- Leads two flat cables (each 12 × 1.5 mm) along a robot's tilt axis to a motor's plug, and turns with that motor by ±120° so that the cables wind on it.
- Distances along the axis from the motor's middle: motor's side at 20, with a socket 14 wide and 3.5 proud; a bearing's end at 27, its outer ring 34.4 inside.
- Round the bush: a 38 bore up to the bearing, then a fixed 23 bore from 27 to 58.
- The cables arrive from the side, centred at 67; a cover closes the room at 81.
- The plug inside is 12 × 16 with corners of radius 4, so 16.9 across them.
- It must stay in place without screws. Hardly any load, no grease.
- Number needed: 400 a year.

Shape first: a tube with a head. The head, 37.8 × 6.2, fits the 38 bore and is shut in between motor and bearing with 0.8 mm of play, so nothing else has to hold it. A groove across its face, 14.2 wide and 3.5 deep, straddles the motor's socket, which turns the bush.

The tube is 22 outside, to run free in the 23 bore, and 18 inside, which just surrounds the plug. It is 55.5 long overall and so ends at 76, past the cables' edge at 73 and short of the cover. A slit 12 wide and 16 deep, open at that end, lets both cables in from the side.

Acetal may rub on steel without grease, and its smooth surface spares the cables. It is turned from bar; groove and slit are milled. An injection mould would not pay at 400 a year.

The model, in build123d:

```python
"""Axle bush. Its head is shut in between the motor and the bearing, and the motor's socket turns it. z = 0 is the head's face, 20.5 from the motor's middle; z runs away from the motor."""

from typing import NamedTuple
from build123d import *

X, Y, Z = Vector(1, 0, 0), Vector(0, 1, 0), Vector(0, 0, 1)
LEAD = 0.5  # lead-in chamfer


class Seat(NamedTuple):
    """A machined face or recess: its floor, its outline (diameter,) or (length, width, corner), and its height."""
    floor: Plane
    size: tuple
    rise: float
    lead: float = 0


def facing(x, y, z, out):
    return Plane((x, y, z), x_dir=Y if abs(out.X) else X, z_dir=out)


LOW_SOCKET = (3.5, 14, 22)
BUSH_D, BUSH_BORE, BUSH_HEAD, BUSH_LENGTH, BUSH_SLIT = 22, 18, (37.8, 6.2), 55.5, (12, 16)  # the slit's width and depth
BUSH_KEYWAY = (LOW_SOCKET[1] + 0.2, LOW_SOCKET[0])


def cornered(corners, plane=Plane.XY):
    """A polygon through (x, y, corner radius)."""
    with BuildSketch(plane) as outline:
        Polygon(*[c[:2] for c in corners], align=None)
        for x, y, r in corners:
            if r:
                fillet(outline.vertices().sort_by_distance((x, y, 0))[0], r)
    return outline.sketch


def figure(size, plane=Plane.XY):
    """A circle (diameter,), or a rectangle (length, width, corner)."""
    with BuildSketch(plane) as outline:
        if len(size) == 1:
            Circle(size[0] / 2)
        elif 2 * size[2] >= size[1]:
            SlotOverall(*size[:2])
        else:
            RectangleRounded(*size)
    return outline.sketch


def half_section(points):
    """A turned profile through (radius, z) or (radius, z, corner radius)."""
    return cornered([(*p, 0)[:3] for p in points], Plane.XZ)


def machine(*seats):
    """Cuts faces and recesses in the part that is being built."""
    for floor, size, rise, lead in seats:
        if lead:
            r = size[0] / 2
            profile = half_section([(0, 0), (r, 0), (r, rise - lead), (r + lead, rise), (0, rise)])
            add(Solid.revolve(profile.face(), 360, Axis.Z).moved(floor.location), mode=Mode.SUBTRACT)
        else:
            extrude(figure(size, floor), rise, dir=floor.z_dir, mode=Mode.SUBTRACT)


BUSH_PROFILE = [  # radius, z from the head's face
    (BUSH_D / 2 - LEAD, BUSH_LENGTH), (BUSH_D / 2, BUSH_LENGTH - LEAD), (BUSH_D / 2, BUSH_HEAD[1]), (BUSH_HEAD[0] / 2, BUSH_HEAD[1]), (BUSH_HEAD[0] / 2, 0)]
BUSH_SEATS = {
    "keyway": Seat(facing(0, 0, BUSH_KEYWAY[1], -Z), (BUSH_HEAD[0] + 20, BUSH_KEYWAY[0], 5), BUSH_KEYWAY[1]),
    "slit": Seat(Plane((0, BUSH_D / 2, BUSH_LENGTH - BUSH_SLIT[1]), Y, Z), (2 * BUSH_SLIT[0], BUSH_SLIT[0], BUSH_SLIT[0]), BUSH_SLIT[1]),
}

with BuildPart() as bush:
    revolve(half_section([(BUSH_BORE / 2, BUSH_LENGTH), *BUSH_PROFILE, (BUSH_BORE / 2, 0)]), Axis.Z)
    machine(*BUSH_SEATS.values())

result = bush.part
```
